Two M5 x 0.5 inductive sensors, 26 mm long with locknuts 8 mm across flats, watch the rim of a steel disc that slides along a spindle, and this part holds them on the frame's deck. From the spindle axis the deck's upright edge face is 31 mm to the side and 29 to 39 below, with two M3 threads 8 mm apart at 34 below; measured along the spindle from the midpoint of those threads, the sensors stand at 13.5 and 23.5 mm beside a 52 mm disc, or at 14.3 and 26 mm beside a 46 mm disc, and the same part must serve both. Beside the smaller disc a lug of the belt drive stands 8 mm out from the edge face, 17 to 29 mm along from the same midpoint, and its top comes up to 27 mm below the axis at the end of its setting. Each sensor points at the axis, sits 0.4 mm off the rim and needs about 1 mm of setting along the spindle; it is dry indoors, and we use 240 a year.

One part for two disc sizes means that both the gap and the station must be adjustable. The sensor's own locknuts set the gap. A slot 5.3 mm wide sets the station: its end centres lie 12 and 27 mm from the screws' midpoint, which covers 13.5 to 26 with at least 1 mm to spare.

The bracket is 2 mm 304 sheet, laser cut with one bend, and needs no coating. A 12 mm leg lies on the deck's edge with two 3.4 mm holes. The tab above leans out by 30 degrees, so it stands square to a line that rises to the spindle at 30 degrees. A level sensor would need the leg to reach axis height, 34 mm above the screws.

An arm 12.5 mm wide carries the slot to one side of the screws and ends 33 mm from their midpoint. Its lowest edge lies 25.8 mm below the axis, so it passes 1.2 mm over the lug; a leg as long as the arm would strike it. At least 2.7 mm of metal remains beside the slot.

The part in FreeCAD (millimetres):

```python
"""Sensor bracket. The origin is the bend's outer corner, in the plane of the deck's edge face and 2 above the deck's top, midway between the screws and 27 below the spindle axis; z is up, y runs along the spindle toward the slot, and the spindle lies toward +x. AXIS_Z and the other heights count from the frame's foot."""

import math
import FreeCAD as App
import Part
from FreeCAD import Vector

FAR = Vector(-1, 0, 0)
SIDES = (-1, 1)
HALF = 31  # half the frame's width
AXIS_Z = 156  # the spindle
CLEARANCE = {3: 3.4, 4: 4.5, 5: 5.5}
DECK_TOP = 127
DECK_T = 10
DECK_Z, EDGE_Z = DECK_TOP - DECK_T, DECK_TOP - DECK_T / 2
SENSOR_T, SENSOR_W, SENSOR_TILT, SENSOR_BEND_Z, SENSOR_TAB, SENSOR_SCREW = 2, 16, 30, 129, 15, 4
SENSOR_HOLE = 5.3
ARM_END = 33
ARM_EDGE = 2.5
ARM_SLOT_Y = 19.5
ARM_SLOT_TRAVEL = 15
SENSOR_HOLE_AT = (AXIS_Z - SENSOR_BEND_Z) * math.cos(math.radians(SENSOR_TILT)) - HALF * math.sin(math.radians(SENSOR_TILT))  # along the tab from the bend's corner


def angle_section(t, first, second, angle):
    """A bent sheet seen along its bend: the outer corner at the origin, the first leg down -z, the second turned by angle toward -x; the inner radius is t."""
    a = math.radians(angle)
    way, inward = Vector(-math.sin(a), 0, math.cos(a)), Vector(-math.cos(a), 0, -math.sin(a))
    end = way * second
    centre = Vector(-2 * t, 0, -2 * t * math.tan(a / 2))

    def bend(radius, turn):
        return centre + Vector(radius * math.cos(turn), 0, radius * math.sin(turn))

    outer = Part.Arc(bend(2 * t, 0), bend(2 * t, a / 2), bend(2 * t, a)).toShape()
    inner = Part.Arc(bend(t, a), bend(t, a / 2), bend(t, 0)).toShape()
    second_leg = Part.makePolygon([bend(2 * t, a), end, end + inward * t, bend(t, a)])
    first_leg = Part.makePolygon([bend(t, 0), Vector(-t, 0, -first), Vector(0, 0, -first), bend(2 * t, 0)])
    return Part.Face(Part.Wire([outer, *second_leg.Edges, inner, *first_leg.Edges]))


section = angle_section(SENSOR_T, SENSOR_BEND_Z - DECK_Z, SENSOR_TAB, SENSOR_TILT)
section.translate(Vector(0, -SENSOR_W / 2, 0))
bracket = section.extrude(Vector(0, SENSOR_W, 0))

# the arm, drawn upright and then tilted with the tab
arm = Part.makeBox(SENSOR_T, ARM_END, SENSOR_TAB - ARM_EDGE, Vector(-SENSOR_T, 0, ARM_EDGE))
corners = [e for e in arm.Edges if abs(e.CenterOfMass.y - ARM_END) < 1e-6 and abs(e.CenterOfMass.x + SENSOR_T / 2) < 1e-6]
arm = arm.makeFillet(2, corners)

r = SENSOR_HOLE / 2
y0, y1 = ARM_SLOT_Y - ARM_SLOT_TRAVEL / 2, ARM_SLOT_Y + ARM_SLOT_TRAVEL / 2
low, high = SENSOR_HOLE_AT - r, SENSOR_HOLE_AT + r
slot = Part.Wire([
    Part.LineSegment(Vector(0, y0, low), Vector(0, y1, low)).toShape(),
    Part.Arc(Vector(0, y1, low), Vector(0, y1 + r, SENSOR_HOLE_AT), Vector(0, y1, high)).toShape(),
    Part.LineSegment(Vector(0, y1, high), Vector(0, y0, high)).toShape(),
    Part.Arc(Vector(0, y0, high), Vector(0, y0 - r, SENSOR_HOLE_AT), Vector(0, y0, low)).toShape(),
])
arm = arm.cut(Part.Face(slot).extrude(FAR * SENSOR_T))
arm.rotate(Vector(0, 0, 0), Vector(0, 1, 0), -SENSOR_TILT)
bracket = bracket.fuse(arm).removeSplitter()

for side in SIDES:
    at = Vector(0, side * SENSOR_SCREW, EDGE_Z - SENSOR_BEND_Z)
    bracket = bracket.cut(Part.makeCylinder(CLEARANCE[3] / 2, SENSOR_T, at, FAR))

result = bracket
Part.show(result)
```
